Two beams hold the orbital drive above the plinth's 8 mm steel base plate. Please design the front one, centred on y 188. Datum: centre of the base's top face, y to the front, z up, in mm.

On top, at z 40, lie two plates:
- the bearing plate, from x −245 to 173, with M10 bolts at x −230 and 160;
- the motor plate, from x −390 to −270, with M8 bolts at x −365 and −295. It slides 10 either way to tension the belt.

All four bolts continue down into threads in the base.

Screw heads under the bearing plate reach y 159, and pedal brackets start at y 215. A 10 mm copper pipe crosses the beam's line at x 180, z 25.

A 34 kg load at 500 rpm pulls 1,180 N sideways, 290 above the beams. With the beams 376 apart, this load alone gives each 1,180 × 290 / 376 = 910 N up and down, once a turn. We build 300 machines a year.

Square box section, 40 × 40 × 3 mm in S235, gives the 40 mm height directly and needs only sawing and drilling. It can be welded to the base.

The closed section also stiffens the base where the rocking load enters. Its second moment of area is about 93,000 mm⁴, against 40 × 8³ / 12 = 1,700 mm⁴ for the strip of base plate beneath it.

The 40 mm width leaves 9 mm to the screw heads behind and 7 mm to the pedal brackets in front.

The beam is 572 mm long, from x −400 to 172. The left end supports the motor plate over its whole slide. The right end stops 3 mm short of the copper pipe, yet carries the bearing plate to within 1 mm of its edge.

Holes of 11 and 9 mm pass through both walls, so the M10 and M8 bolts run freely down to the threads in the base.

CAD program (OpenSCAD, mm):

```openscad
// Front member, drawn about its own axis: the origin here is at x 0, y 188, z 20 from the brief's datum.

$fn = 96;

MEMBER = 40;  // box section
MEMBER_WALL = 3;
MEMBER_X = [-400, 172];
DRIVE_BOLTS = [-230, 160];  // M10, through the bearing plate
MOTOR_X = -330;
MOTOR_BOLTS = [MOTOR_X - 35, MOTOR_X + 35];

module rounded_square(size, r) {
    offset(r = r)
        square(size - 2 * r, center = true);
}

module holes(d, xs, reach = 10) {
    for (x = xs)
        translate([x, 0, 0])
            cylinder(d = d, h = 2 * reach, center = true);
}

difference() {
    translate([MEMBER_X[0], 0, 0])
        rotate([90, 0, 90])
            linear_extrude(MEMBER_X[1] - MEMBER_X[0])
                difference() {
                    rounded_square(MEMBER, 2 * MEMBER_WALL);
                    rounded_square(MEMBER - 2 * MEMBER_WALL, MEMBER_WALL);
                }
    holes(11, DRIVE_BOLTS, MEMBER);
    holes(9, MOTOR_BOLTS, MEMBER);
}
```
